Keep grease in and coolant mist out between an iron gear case and its flat cover, both milled. From the main gear's axis, the cover is a disc of 96 mm radius with a lobe 90 mm wide that reaches 131 mm to one side. A 160 mm spigot sits on the axis, and a 70 mm opening for a motor pinion lies 88 mm out along the lobe. Six M6 screws stand at 88 mm radius, at ±26°, ±78° and ±130° from the side away from the lobe; two more stand 119.8 mm out along the lobe, 31.8 mm to each side. The closed gap must be 0.8 mm, because it sets a bearing's end play. 0 to 45 °C; 300 a year.

Grease on one side and milled faces on both suit a thin sheet of NBR filled with cork. It is 1 mm thick as cut and is squeezed by a fifth to the 0.8 mm gap. That takes about 3 MPa, or 26 kN in all, and the eight screws give some 65 kN at 10 N m each. Plain NBR keeps its volume: in a strip as wide as this, between dry faces, it would need several times what the screws give, and the cover would stand too high. A thick soft foam would seal too, but would give far more. Even the thin sheet doesn't hold the gap by itself: with no metal to stop the cover, the gap would vary with the sheet's thickness and the screws' torque, and a gap 0.3 mm too small takes up all the bearing's end play. So a steel ring round each screw stops the cover at 0.8 mm.

The outline follows the cover's edge, with 12 mm fillets where disc and lobe meet. The main opening is 161 mm, which leaves 0.5 mm all round the spigot so the rubber isn't pinched as the cover goes on. It runs into the 70 mm pinion opening, so the two make one hole. Rubber remains all round: 15.5 mm wide on the disc, and 8 mm at its narrowest, at the lobe's end. The eight screw holes are 11 mm, each to take a steel ring of 6.4 mm bore, 10 mm outside and 0.8 mm thick, on which the cover comes to rest. That leaves at least 2 mm of rubber on each side. The rings are pieces of their own, and are asked of the gear case's designer; a dab of grease holds each in its hole until the cover is on. At 300 a year it is laser cut from sheet, without a die.

CAD program (OpenSCAD, mm):

```openscad
// Gear gasket.

$fn = 360;

GASKET = 1;
RING_HOLE = 11;  // round each screw, for a steel ring 6.4 x 10 x 0.8 on which the cover rests

J4_MOTOR_PILOT = 70;
J4_MOTOR_CIRCLE = 90;
J4_MODULE = 2;
J4_WHEEL_TEETH = 63;
J4_PINION_TEETH = 25;
J4_CENTRES = J4_MODULE * (J4_WHEEL_TEETH + J4_PINION_TEETH) / 2;
LOBE = [132, 46];

function polar(r, angle) = [r * cos(angle), r * sin(angle)];
function circle_of(d, count, start = 0) = [for (k = [0 : count - 1]) polar(d / 2, start + 360 * k / count)];

LOBE_BOLTS = [for (p = circle_of(J4_MOTOR_CIRCLE, 4, 45)) if (p[0] < 0) p - [J4_CENTRES, 0]];
GEAR_COVER_BOLTS = [for (a = [-130, -78, -26, 26, 78, 130]) polar(88, a)];
COVER_SEAT_BORE = 160;
COVER_OUTLINE_LOBE = [LOBE[0] - 1, 2 * LOBE[1] - 2];
GEAR_COVER_RADIUS = 96;
LOBE_CORNER = 6;
LOBE_FILLET = 12;  // where the lobe meets the round cover

module rectangle_rounded(size, r) {
    offset(r = r)
        square([size[0] - 2 * r, size[1] - 2 * r], center = true);
}

module gear_cover_outline() {
    offset(r = -LOBE_FILLET) offset(delta = LOBE_FILLET) {
        circle(r = GEAR_COVER_RADIUS);
        translate([-COVER_OUTLINE_LOBE[0] / 2, 0])
            rectangle_rounded(COVER_OUTLINE_LOBE, LOBE_CORNER);
    }
}

module round_holes(points, d) {
    for (p = points)
        translate(p) circle(d = d);
}

module gear_gasket_blank() {
    difference() {
        gear_cover_outline();
        circle(r = COVER_SEAT_BORE / 2 + 0.5);
        round_holes([[-J4_CENTRES, 0]], J4_MOTOR_PILOT);
        round_holes(concat(GEAR_COVER_BOLTS, LOBE_BOLTS), RING_HOLE);
    }
}

linear_extrude(height = GASKET)
    gear_gasket_blank();
```
